Two hoses and three leads run from an orchard implement to its tractor. They need a guide that keeps them together above the linkage and gives way when something snags.

- It plugs into a socket with a hole 8.2 mm in diameter and 40 mm deep, and is held by an M6 set screw 8 mm below the mouth.
- From the bottom of that hole, the guide's centre is 127 mm along the axis and 78 mm to one side. The lines pass at right angles to that plane.
- Lines: 18, 18, 9, 8 and 6 mm. The largest coupling is 37 mm across its corners and is threaded through last.
- No line may slip out sideways.
- Load: about 40 N with bumps.
- 100 a year, outdoors.

Side by side the five lines take 59 mm, and a 37 mm coupling must still pass them. A ring bent to a 78 mm radius from 8 mm bar is 148 mm wide inside, which gives room for both.

Stem and ring are one piece of round spring steel. The stem fills the socket's 40 mm and stands 87 mm clear of it before the bend starts. The farthest point of the ring is 195 mm from the socket's mouth, so 40 N bends the bar with at most 7.8 N m: 7,800 / 50 mm³ = 156 MPa. Spring steel takes several times that and returns to shape after a snag.

The ring turns through 330°. Its end then lies beside the stem with a gap of about 3 mm, half the thinnest lead, so nothing escapes and no weld is needed to close it. The bar is phosphated and oiled after bending. Phosphate alone soon rusts outdoors, so the oil is renewed every season.

The model, in FreeCAD:

```python
"""Hose ring. z runs up the stem's axis; the bottom of the socket's hole is at z = 65, and the ring lies toward -x."""

import FreeCAD as App
import Part
from FreeCAD import Vector

RING_STEM = 192
RING_R = 78
RING_WIRE = 8
RING_TURN = 330
RING_BOSS_L = 20
SOCKET_L = 85
SOCKET_DEPTH = 40
RING_START = RING_BOSS_L + SOCKET_L - SOCKET_DEPTH

stem = Part.makeCylinder(RING_WIRE / 2, RING_STEM - RING_START, Vector(0, 0, RING_START))

profile = Part.Face(Part.Wire(Part.makeCircle(RING_WIRE / 2, Vector(0, 0, RING_STEM), Vector(0, 0, 1))))
bend = profile.revolve(Vector(-RING_R, 0, RING_STEM), Vector(0, -1, 0), RING_TURN)

ring = stem.fuse(bend).removeSplitter()

result = ring
Part.show(result)
```
